Each gripper needs three of these jaws, 9,000 a year, to carry a finger 4 mm outward along a greased, hard-anodised slot: 8.05 mm wide at the neck, with a foot space 16.3 × 7.06 mm. Measured from the slot floor and the gripper's axis, jaw closed, the finger seat is 14.5 high and 8 h9 wide, with M4 screws at radius 14.25 and 26.25 and a 3 H9 cross slot, 2 deep, at 20.25; a cover lies between 9.6 and 11.5, open to the neck only beyond radius 10.9, and the inner end of this opening should be hidden when closed. The drive is a T-key 7 wide and 2.6 thick on a 3.2 web, whose underside crosses the floor at radius 11.2 and leans inward 40° from the axis; it enters from above at assembly with its tip at radius 15 and the jaw 6.5 out, and pushes with up to 1,370 N and pulls with up to 1,250 N, while the finger takes 182 N 30 mm above the seat.

A hard key slides in this jaw and fingers are changed on it, so it is stainless steel 420, milled from flat bar, tapped and hardened. The guides, cross slot and T-groove are then ground, which a casting would need as well.

The foot is 16 × 7 mm and fills the slot less its play. A sloping T-groove, 7.4 wide and 2.67 deep, takes the key with 0.07 mm of play. Hooks up to 3 mm thick let the key pull as well as push.

A stop face at radius 8.5 sets the jaw at assembly. Pushed in against the key's tip at 15, it stands exactly 6.5 mm out, with the groove under the key.

Above the stop, the neck stands back to radius 11.3 to pass the cover. The top then reaches in to radius 10, 0.4 mm above the cover, and hides the opening's inner end. The finger screws are tapped 8 mm deep, clear of the T-groove.

CAD program (CadQuery, mm):

```python
"""Jaw. x is the radius when closed, z = 0 the foot's underside."""

import math
import cadquery as cq

HEIGHT = 49
JAW_PROUD = 3
BODY_H = HEIGHT - JAW_PROUD
CLOSED_R = 10
RAMP = 40  # of the keys, from the axis
SLOPE = math.tan(math.radians(RAMP))
EDGE = 0.3  # broken edges
M4 = (4, 0.7, 3.3)
DRILL_POINT = 118
NECK_W = 7.99  # inside 8 h9, for the finger
FOOT_W, FOOT_H = 16, 7
FLOOR_Z = 34.5
JAW_H = HEIGHT - FLOOR_Z
JAW_END = 30.5
JAW_MID = (CLOSED_R + JAW_END) / 2
CROSS_W, CROSS_DEPTH = 3.01, 2  # inside 3 H9: the slot that locates the finger
FINGER_PITCH = 12
FINGER_HOLES = (JAW_MID - FINGER_PITCH / 2, JAW_MID + FINGER_PITCH / 2)
FINGER_TAP, FINGER_DRILL = 8, 9.5  # M4
FOOT_CHAMFER, PAD_CHAMFER = 0.4, 0.5
NOSE_R, NOSE_W, NOSE_END = 5, 11, 10  # the foot's tapered inner end
NOSE_DROP = 0.2  # it lies under the ground lands
STOP_R, STOP_H, STOP_LEAD = 8.5, 9.2, 0.5  # pushed in until this face meets its key's tip, a jaw has its groove under the key
THROAT_R = 11.3  # the neck stands back where it passes the cover
BROW_GAP = 0.4  # under the inner end that overhangs the cover
BROW_Z = BODY_H + BROW_GAP - FLOOR_Z
KEY_R = 11.2  # where a key's underside crosses the slot floor, closed
KEY_W, KEY_T, WEB_W = 7, 2.6, 3.2
KEY_PLAY = 0.07
KEY_SIDE_PLAY = 0.4
WEB_PLAY = 0.6
LIP_T = 3

# Square to the key: x across it, y from its underside into it
KEY_PLANE = cq.Plane(origin=(KEY_R, 0, 0), xDir=(0, 1, 0), normal=(SLOPE, 0, -1))


def drill_point(d):
    return d / 2 / math.tan(math.radians(DRILL_POINT / 2))


def blind_hole(d, depth, pilot, pilot_depth):
    """The room of a tapped or reamed hole with its chamfer and its drilled pilot, from z = 0 down."""
    tip = pilot_depth + drill_point(pilot)
    return (
        cq.Workplane("XZ")
        .polyline([(0, 0), (d / 2 + EDGE, 0), (d / 2, -EDGE), (d / 2, -depth),
                   (pilot / 2, -depth), (pilot / 2, -pilot_depth), (0, -tip)])
        .close()
        .revolve(360, (0, 0, 0), (0, 1, 0))
    )


finger_hole = blind_hole(M4[0], FINGER_TAP, M4[2], FINGER_DRILL)

# Foot
jaw = (
    cq.Workplane("XY")
    .polyline([(NOSE_R, -NOSE_W / 2), (NOSE_END, -FOOT_W / 2), (JAW_END, -FOOT_W / 2),
               (JAW_END, FOOT_W / 2), (NOSE_END, FOOT_W / 2), (NOSE_R, NOSE_W / 2)])
    .close()
    .extrude(FOOT_H)
    .edges("not(|Z or |Y)")
    .chamfer(FOOT_CHAMFER)
)
jaw = jaw.cut(
    cq.Workplane("XY")
    .box(STOP_R, FOOT_W, NOSE_DROP, centered=(False, True, False))
    .translate((0, 0, FOOT_H - NOSE_DROP))
)

# Neck with its two pads, and the stop under the cover
neck = (
    cq.Workplane("XZ")
    .polyline([(STOP_R, FOOT_H), (JAW_END, FOOT_H), (JAW_END, JAW_H), (CLOSED_R, JAW_H),
               (CLOSED_R, BROW_Z), (THROAT_R, BROW_Z), (THROAT_R, STOP_H), (STOP_R, STOP_H)])
    .close()
    .extrude(NECK_W / 2, both=True)
)
lead_ins = (  # lead-ins for the slot
    cq.Workplane("XY", origin=(0, 0, FOOT_H))
    .pushPoints([(STOP_R, side * NECK_W / 2) for side in (-1, 1)])
    .polygon(4, 2 * STOP_LEAD)
    .extrude(STOP_H - FOOT_H)
)
cross_slot = (
    cq.Workplane("XY")
    .box(CROSS_W, FOOT_W, CROSS_DEPTH, centered=(True, True, False))
    .translate((JAW_MID, 0, JAW_H - CROSS_DEPTH))
)
jaw = jaw.union(neck).cut(lead_ins).cut(cross_slot)
jaw = jaw.faces(">Z").edges().chamfer(PAD_CHAMFER)
for x in FINGER_HOLES:
    jaw = jaw.cut(finger_hole.translate((x, 0, JAW_H)))

# Sloping T-groove for the wedge's key, and the face of its hooks
groove = (
    cq.Workplane(KEY_PLANE)
    .moveTo(0, KEY_T / 2)
    .rect(KEY_W + KEY_SIDE_PLAY, KEY_T + KEY_PLAY)
    .extrude(2 * FOOT_H, both=True)
)
web = (
    cq.Workplane(KEY_PLANE)
    .moveTo(0, -LIP_T)
    .rect(WEB_W + WEB_PLAY, 2 * LIP_T)
    .extrude(2 * FOOT_H, both=True)
)
hook_face = (
    cq.Workplane(KEY_PLANE)
    .moveTo(0, -1.5 * LIP_T)
    .rect(FOOT_W, LIP_T)
    .extrude(2 * FOOT_H, both=True)
)
jaw = jaw.cut(groove.union(web).union(hook_face))

result = jaw
```
